When a surge protector's cartridge is plugged in, each of its two flat blades must find a socket that carries a 25 kA 10/350 lightning impulse and still lets go by hand. The blade is 8 wide and 1.2 thick, comes straight down and stops with its tip 4.5 mm above the top of an 8 mm wide brass bar, to which the socket is joined. Measured from the blade's centre plane, there is room for 3.3 mm to each side up to 6 mm above the bar and 2.9 mm above that, 8.4 mm across the blade's width, and 10.2 mm in height. Friction may add about 30 N per blade to the pull. The socket works up to 70 °C, and 100,000 are needed a year.

The contact has to be spring and conductor at once, so I use 0.7 phosphor bronze strip, tinned, stamped and folded into two leaves that lean in from a flat foot. The foot is welded to the bar.

The free gap is 0.6, so the 1.2 blade spreads each leaf 0.3 mm. A 1 mm slit from 4 mm up makes four fingers, 3.5 wide. Each presses with about 3 × 110,000 × 0.10 × 0.3 / 8³ = 19 N.

The slits matter in a surge, since repulsion grows with the square of the current. At 6.25 kA a finger it is an estimated 10 N. An unslit leaf would carry 12.5 kA and see about 40 N. It would grip hardly harder than two fingers do, with about 38 N, since the slit starts only halfway up and leaves the root, which bends most, 8 wide. So it could lift off the blade. Two fingers grip with 38 N together and keep about 18 N.

With a friction of 0.35 a blade pulls out at 2 × 38 × 0.35 = 27 N. The ends flare at 35 degrees to guide the blade in.

CAD program (FreeCAD, mm):

```python
"""Socket claw."""

import math
import FreeCAD as App
import Part
from FreeCAD import Vector

SIDES = (-1, 1)
BLADE_T = 1.2
CLAW_T = 0.7
CLAW_R = 1.4
CLAW_W = 8
CLAW_FOOT = 3.4
CLAW_GAP = BLADE_T - 0.6  # free: the blade spreads it
SLIT_W, SLIT_Z = 1, 4  # each leaf is slit into two fingers, which share the surge
LYRE_FLARE = 35


def phase(z):
    """The angle of a complex number."""
    return math.atan2(z.imag, z.real)


def pad(start, end, outline):
    """Draws corners (y, z, radius) across the x axis and extrudes them from start to end."""
    points = [Vector(start, y, z) for y, z, r in outline]
    corners = []  # where each corner begins and ends, and the middle of its arc
    for i, p in enumerate(points):
        r = outline[i][2]
        if not r:
            corners.append((p, None, p))
            continue
        a = (points[i - 1] - p).normalize()
        b = (points[(i + 1) % len(points)] - p).normalize()
        half = a.getAngle(b) / 2
        reach = r / math.tan(half)
        middle = p + (a + b).normalize() * (r / math.sin(half) - r)
        corners.append((p + a * reach, middle, p + b * reach))
    edges = []
    for corner, following in zip(corners, corners[1:] + corners[:1]):
        if corner[1]:
            edges.append(Part.Arc(*corner).toShape())
        edges.append(Part.LineSegment(corner[2], following[0]).toShape())
    return Part.Face(Part.Wire(edges)).extrude(Vector(end - start, 0, 0))


def band(line, t, r):
    """The outline of a strip of thickness t that is bent along a centre line with the inner radius r."""
    points = [complex(*p) for p in line]
    ways = [(b - a) / abs(b - a) for a, b in zip(points, points[1:])]
    edges = {1: [], -1: []}
    for p, a, b in zip(points, ways[:1] + ways, ways + ways[-1:]):
        turn = round(phase(b / a), 9)
        for side in edges:
            q = p + side * 1j * (a + b) / abs(a + b) * t / 2 / math.cos(turn / 2)
            edges[side].append((q.real, q.imag, 0 if not turn else r if turn * side > 0 else r + t))
    return edges[1] + edges[-1][::-1]


def lyre(t, r, gap, foot, waist, height):
    """The centre line of a two-leaf spring that stands on z = 0 and just closes on a gap. Its leaves lean in from the foot."""
    root = (foot, t / 2)
    flare = math.radians(LYRE_FLARE)
    x = gap / 2 + t / 2
    for _ in range(8):  # the waist's radius eases it away from the corner point
        lean = phase(complex(waist - root[1], foot - x))
        half = (lean + flare) / 2
        x = gap / 2 + r + t - (r + t / 2) * math.cos(half - lean) / math.cos(half)
    leaf = [root, (x, waist), (x + (height - waist) * math.tan(flare), height)]
    return [(-u, v) for u, v in leaf[::-1]] + leaf


CLAW_LINE = lyre(CLAW_T, CLAW_R, CLAW_GAP, CLAW_FOOT, 8, 9.7)

claw = pad(-CLAW_W / 2, CLAW_W / 2, band(CLAW_LINE, CLAW_T, CLAW_R))
lean = math.degrees(phase(complex(*CLAW_LINE[-2]) - complex(*CLAW_LINE[-3]))) - 90
for side in SIDES:
    slit = Part.makeBox(SLIT_W, 2 * CLAW_FOOT, 2 * SLIT_Z, Vector(-SLIT_W / 2, -CLAW_FOOT, SLIT_Z))
    slit.rotate(Vector(0, 0, 0), Vector(1, 0, 0), side * lean)
    slit.translate(Vector(0, side * CLAW_FOOT, CLAW_T / 2))
    claw = claw.cut(slit).removeSplitter()

result = claw
Part.show(result)
```
